Behind an aircraft's fin swings this rudder, on a hinge line swept back 45° from the vertical. The datum is the foot of that line. Three fixed lugs, 3 mm wide and 2.4 in radius, stand 45, 150 and 255 mm up the hinge and hold a 1.5 mm wire, which goes in from the top. The fin is about 16 mm thick at the foot of the hinge and 9 at its top, 277 mm up, where the rudder should end level with it. A horizontal sill lies 6.2 mm below the datum. The rudder turns 25° each way. A flat horn, 1.5 mm thick with a root 11 mm long, drives it from one side, 20 mm up the hinge and 4 to 15 mm behind it, against 0.25 N m. Used outdoors; 60 a year. Weight so far aft must be low.

Low weight and a sound seat for the horn matter most. The rudder is sintered in PA12 as a hollow shell with a 0.8 mm skin, which needs no mould for 60 a year.

Its nose is round about the hinge, 8 mm in radius at the foot and about 4.6 at the top, so the gap to the fin stays even as it turns. Square to the hinge, the chord tapers from about 92 to 59 mm. Because the hinge is swept, a square-cut foot would strike the sill; the foot is cut horizontally, 3 mm below the datum, and clears it by 3.2 mm straight ahead. Turned 25°, though, the edge of its flank dips to 5.0 mm below the datum. That leaves 1.2 mm to the sill, or 1.0 once the rudder has slid down its room on the lowest lug. A foot cut 4 mm below the datum would dip to 5.9 and leave 0.3 mm, or 0.1 slid down: too little between two sintered parts, which may rub or jam.

The shell is solid round each lug and under the horn, whose root is bonded in a slot 1.7 mm wide. The lowest lug locates the rudder along the hinge with 0.3 mm of room each side; the others have 0.9. Funnels lead the wire from knuckle to knuckle.

CAD program (FreeCAD, mm):

```python
"""Rudder. x runs up the hinge from its foot, y forward and square to it, z toward the horn.
FIN, RUDDER_FOOT and RUDDER_SILL are in the aircraft's axes: y forward, z up."""

import math
import FreeCAD as App
import Part
from FreeCAD import Vector

SKIN = 0.8
PUSH, RUN = 0.2, 0.3  # the wire's hole is this much wider than the wire bonded in it; room on each side of the lowest lug
FIN = [(0, -790, 171, -1174, 114, 35, 0), (1, -808, 178, -1174, 125, 29, 5), (2, -830, 183, -1175, 132, 23, 5),
       (3, -866, 197, -1180, 150, 20, 3), (4, -928, 221, -1198, 193, 19, 0), (5, -1010, 260, -1240, 251, 17.5, 0),
       (6, -1095, 316, -1285, 313, 13.8, 0), (7, -1183, 382, -1330, 376, 10, 0)]
RUDDER_FOOT, RUDDER_SWEEP, RUDDER_SILL, RUDDER_LUGS, RUDDER_HORN = (-1065, 183), 45, 178, (45, 150, 255), 20
RUDDER_ROWS = [(0, 8, 108), (340, 3.8, 48)]  # along the hinge: nose radius, chord
WIRE = 1.5
LUG_WIDE = 3
LUG_R = 2.4
KNUCKLE, FUNNEL = 7, (6.4, 7)  # half a knuckle's length; mouth and length of the funnel that leads the wire into it
HORN_THICK = 1.5
HORN_TAB = (-15, -4)


def block(x0, x1, y0, y1, z0, z1):
    return Part.makeBox(x1 - x0, y1 - y0, z1 - z0, Vector(x0, y0, z0))


def barrel(start, end, d):
    run = Vector(*end) - Vector(*start)
    return Part.makeCylinder(d / 2, run.Length, Vector(*start), run)


def ruled(*outlines):
    return Part.makeLoft(list(outlines), True, True)


def flap_row(rows, x):
    return [u + (v - u) * (x - rows[0][0]) / (rows[1][0] - rows[0][0]) for u, v in zip(rows[0][1:], rows[1][1:])]


def flap(rows, x0, x1, inset=0.0):
    """A control surface behind its hinge, the X axis: a round nose and straight flanks. With inset, the room inside it."""
    def outline(x):
        r, chord = flap_row(rows, x)
        back = chord * (1 - inset / (r - 0.5))
        a, b = Vector(x, 0, r - inset), Vector(x, 0, inset - r)
        c, d = Vector(x, -back, -0.5), Vector(x, -back, 0.5)
        return Part.Wire([Part.Arc(a, Vector(x, r - inset, 0), b).toShape(), Part.LineSegment(b, c).toShape(),
                          Part.LineSegment(c, d).toShape(), Part.LineSegment(d, a).toShape()])
    return ruled(outline(x0), outline(x1))


def knuckles(lugs):
    return [block(x - KNUCKLE, x + KNUCKLE + FUNNEL[1], -LUG_R - 2, 10, -10, 10) for x in lugs]


def funnel(x, mouth=FUNNEL[0]):
    """Its throat lies at x on the hinge, and it opens toward the tip, where the wire comes from."""
    return Part.makeCone(WIRE / 2, mouth / 2, FUNNEL[1] + 0.1, Vector(x, 0, 0), Vector(1, 0, 0))


def wire_way(start, end, lugs):
    return barrel((start, 0, 0), (end, 0, 0), WIRE + PUSH).fuse([funnel(x + KNUCKLE) for x in lugs])


def lug_slots(lugs):
    """The first lug locates the surface along its hinge; the others have room."""
    return [block(x - LUG_WIDE / 2 - play, x + LUG_WIDE / 2 + play, -LUG_R - 0.7, 10, -10, 10) for x in lugs for play in [RUN if x == lugs[0] else 3 * RUN]]


def horn_seat():
    return block(-3, 3, HORN_TAB[0] - 2, HORN_TAB[1] + 2, -10, 10)


def horn_slot():
    return block(-HORN_THICK / 2 - 0.1, HORN_THICK / 2 + 0.1, HORN_TAB[0] - 0.1, HORN_TAB[1] + 0.1, -0.1, 10)


RUDDER = App.Placement(Vector(0, *RUDDER_FOOT), App.Rotation(Vector(1, 0, 0), RUDDER_SWEEP) * App.Rotation(Vector(0, 1, 0), -90))
RUDDER_LINK = Vector(RUDDER_HORN, 0, 0)


def rudder_side(offset, upper):
    """What lies below the rudder's foot or above its top; offset moves that end up."""
    if upper:
        _, y0, z0, y1, z1, _, _ = FIN[-1]
        slope = math.degrees(math.atan((z0 - z1) / (y0 - y1)))
        top = App.Placement(Vector(0, y1, z1 + offset), App.Rotation(Vector(1, 0, 0), slope))
        return block(-40, 40, -100, 300, 0, 100).transformed(top.toMatrix())
    return block(-40, 40, -1400, -900, 0, RUDDER_SILL + offset)


long, back = RUDDER_ROWS[1][0], RUDDER.inverse().toMatrix()
rudder = flap(RUDDER_ROWS, 0, long)
rudder = rudder.cut([rudder_side(0, True).transformed(back), rudder_side(2, False).transformed(back)])  # the foot, 3 below the datum, clears the sill at full turn
room = flap(RUDDER_ROWS, -1, long, SKIN).cut([*knuckles(RUDDER_LUGS), horn_seat().translated(RUDDER_LINK), rudder_side(-1, True).transformed(back)])
rudder = rudder.cut(room)
rudder = rudder.cut([*lug_slots(RUDDER_LUGS), horn_slot().translated(RUDDER_LINK)])
rudder = rudder.cut(wire_way(RUDDER_LUGS[0] - 10, long, RUDDER_LUGS))

result = rudder
Part.show(result)
```
